Two frame plates hold the ends of a conveyor's rollers. They need ties between them, inside the belt loop, so that a push on the deck's end doesn't bend one plate toward the other. Design the tie; 600 are needed a year.

Datum: midway between the plates, x across the gap, y along the belt, z from the floor.

- Plates: inner faces at x ±286, each with four 4.5 mm holes at z 625: y 51 and 69 for one tie, y -51 and -69 for the other. They are reached from outside only.
- Rollers: 50 mm diameter, axes at y -144, 0 and 144, z 624.
- Belt: inner faces at z 649 above and z 599 below. A guide bead stands 4 mm inward near one edge.

The worst push is 500 N along x, shared by two ties. The belt moves at 1 m/s and must never touch the tie, even with a 30 kg tote on it, whose flat floor is 366 mm long in y. Dry indoor air.

Each tie takes 250 N in compression over 572 mm, so stiffness against buckling matters more than strength. An inverted U of 1.5 mm 5052-H32, 40 mm wide and 21 mm high, buckles only at about π² x 70,000 x 5,130 / 572² = 11,000 N. A solid bar would add weight for nothing.

It lies between z 617.5 and 638.5. That leaves 10.5 mm to the upper strand, 6.5 mm to its bead and 18.5 mm to the lower strand. The tote doesn't use up these gaps: its floor is longer than two roller pitches of 144 mm, so it always rests on at least two rollers and can't push the belt down between them. In y one tie runs from 40 to 80 and the other from -80 to -40, each 15 mm from the nearer roller.

The top is folded down at both ends into tabs 32 mm wide, which lie flat on the plates. The screws can only come from outside, so each tab has two M4 clinch nuts, 18 mm apart. Two screws an end also stop the stay from twisting into the belt.

The nuts set the tabs' width. An M4 clinch nut needs about 6.9 mm from its hole's centre to the sheet's edge, or the edge bulges and the nut holds less well. Tabs 31 mm wide would leave only 6.5 mm; 32 mm gives 7 mm, and the tabs still end 1 mm short of the bends along the stay's sides.

The part in FreeCAD (millimetres):

```python
"""Deck stay. Here y counts from the stay's own middle, which is at y 60 or -60 from the brief's datum; x and z are the brief's."""

import math

import FreeCAD as App
import Part
from FreeCAD import Vector

BOTH = (1, -1)
CLINCH = {4: (7.9, 2, 5.4), 5: (8.7, 2, 6.4), 6: (11, 4, 8.7)}  # self-clinching nuts: body, its height, hole in the sheet
SKIN_T = 1.5
DECK_TOP = 640
WEB_X = 286
STAY_W = 40
STAY_H = 21
STAY_TAB_W = 32  # leaves 7 from the centre of each nut's hole to the tab's side edge
STAY_SCREWS = [(e * 9, 625) for e in BOTH]


def nut_holes(seats, d, t):
    """Holes for clinch nuts; seats: (point, way out) on the face that each nut sits on."""
    return [Part.makeCylinder(CLINCH[d][2] / 2, t, Vector(*point), -Vector(*out)) for point, out in seats]


def arch_line(half, low, high, r, y):
    """Edges up one leg, across the top and down the other leg, with corners of radius r."""
    x, z, m = half - r, high - r, r * math.sqrt(0.5)
    return [
        Part.LineSegment(Vector(half, y, low), Vector(half, y, z)).toShape(),
        Part.Arc(Vector(half, y, z), Vector(x + m, y, z + m), Vector(x, y, high)).toShape(),
        Part.LineSegment(Vector(x, y, high), Vector(-x, y, high)).toShape(),
        Part.Arc(Vector(-x, y, high), Vector(-x - m, y, z + m), Vector(-half, y, z)).toShape(),
        Part.LineSegment(Vector(-half, y, z), Vector(-half, y, low)).toShape(),
    ]


def folded(half, low, high, t, r, width):
    """A sheet bent into an arch across x, centred on y; r is the inside radius of each bend."""
    y = -width / 2
    outer = arch_line(half, low, high, r + t, y)
    inner = arch_line(half - t, low, high - t, r, y)
    right, left = [Part.LineSegment(Vector(a * half, y, low), Vector(a * (half - t), y, low)).toShape() for a in BOTH]
    section = Part.Face(Part.Wire([*outer, left, *reversed(inner), right]))
    return section.extrude(Vector(0, width, 0))


STAY_NUTS = [((a * (WEB_X - SKIN_T), y, z), (-a, 0, 0)) for a in BOTH for y, z in STAY_SCREWS]

top, bend = DECK_TOP - SKIN_T, 2 * SKIN_T
channel = folded(STAY_W / 2, top - STAY_H, top, SKIN_T, SKIN_T, 2 * (WEB_X - 2 * bend))
channel.rotate(Vector(0, 0, 0), Vector(0, 0, 1), 90)
tabs = folded(WEB_X, top - STAY_H, top, SKIN_T, SKIN_T, STAY_TAB_W)  # end tabs
stay = channel.fuse(tabs).removeSplitter()
stay = stay.cut(nut_holes(STAY_NUTS, 4, SKIN_T))

result = stay
Part.show(result)
```
